Where the links of a robot arm join, twelve countersunk screws sit in a ring and need a cover that keeps dust and fingers away from them. They lie at the bottom of a groove 9 mm wide and 115 mm in diameter. The link is 116 mm across on one side of the groove and 118 mm on the other. The countersinks are 7.9 mm wide, centred in the groove, and the heads lie 0.2 mm below its floor. The cover must move aside by hand for service and go back, stay put while the arm swings, and stand no more than 1.5 mm above the 118 mm skin. Oily hands and workshop dust are normal. With five such joints on each arm, 5,000 are used a year.

A closed elastic ring needs no fastener and rolls aside along the link by hand, so I mould it in NBR, which stands oily hands.

It fills the groove's 9 mm, which covers the countersinks with 0.55 mm to spare on each side. The bore is moulded at 113.3 mm, 1.7 mm under the groove's floor. In place the ring is stretched by 1.5%, enough to keep it seated. To pass the 118 mm skin it stretches by 4%, easy for a fitter's fingers.

The outside is moulded at 118 mm, so the ring is 2.35 mm thick. The groove is only 1.5 mm deep below the skin; stretched in place, the ring stands about 0.8 mm proud, within the limit, and gives a fingernail something to catch. The section is a plain rectangle, so it goes on either way round.

The model, in CadQuery:

```python
"""Large band."""

import cadquery as cq

BAND_THICK, BAND_STRETCH = 1.5, 1.7  # a band is moulded this much under its seat


class Large:
    """J1, J2 and J3. The origin is where the joint's axis (z, toward the cap) meets the side port's axis (x)."""
    radius, band = 59, 9
    band_seat = radius - BAND_THICK


J = Large

result = (
    cq.Workplane("XY")
    .circle(J.radius)
    .circle(J.band_seat - BAND_STRETCH / 2)
    .extrude(-J.band)
)
```
